- Job: packs up two like cable clamps. The upper one holds the trunk of cables on a robot's turning axis, where it twists without being swung round; the lower one, in the base, needs the same height.
- Below: a flat cast pad, 52 mm from that axis at the upper clamp, with two M6 threads 66 mm apart.
- Above: a bought two-part clamp, 30 × 86 mm in plan, whose bundle runs 33 mm above its foot. Its two M6 screws pass through the spacer into the pad.
- The bundle's middle should nominally come within 0.5 mm of the axis.
- The trunk twists up to 180° each way over 1.4 m.
- Indoors, some damp, no paint wanted under the clamp.
- Two per robot, 800 a year.

The gap to fill is 52 − 33 = 19 mm. Standard 19.05 mm plate puts the bundle 0.05 mm off the axis, so neither face needs machining.

The outline copies the clamp's foot, 30 × 86 mm with 4 mm corners, and supports it all over. It is laser-cut from aluminium 6061-T6, which can stay bare in the damp. The two 6.6 mm holes are drilled afterwards, because they are narrow for their 19 mm depth and the long screws must pass straight. At 66 mm pitch they leave 6.7 mm of metal to each end.

The part is the same on both faces and end for end, so it can't be fitted wrongly.

The model, in CadQuery:

```python
"""Clamp spacer."""

import cadquery as cq

CLEARANCE = {3: 3.4, 4: 4.5, 5: 5.5, 6: 6.6, 8: 9, 10: 11, 12: 13.5, 16: 17.5}
TRUNK_CLAMP_LENGTH, TRUNK_CLAMP_PITCH = 86, 66  # DIN 3015-1, in two halves; pitch: of its screws
CLAMP_WIDTH = 30
CLAMP_SPACER = 19.05

result = (
    cq.Workplane("XY")
    .rect(CLAMP_WIDTH, TRUNK_CLAMP_LENGTH)
    .extrude(CLAMP_SPACER)
    .edges("|Z")
    .fillet(4)
    .faces(">Z")
    .workplane(origin=(0, 0, CLAMP_SPACER))
    .rarray(1, TRUNK_CLAMP_PITCH, 1, 2)
    .hole(CLEARANCE[6])
)
```
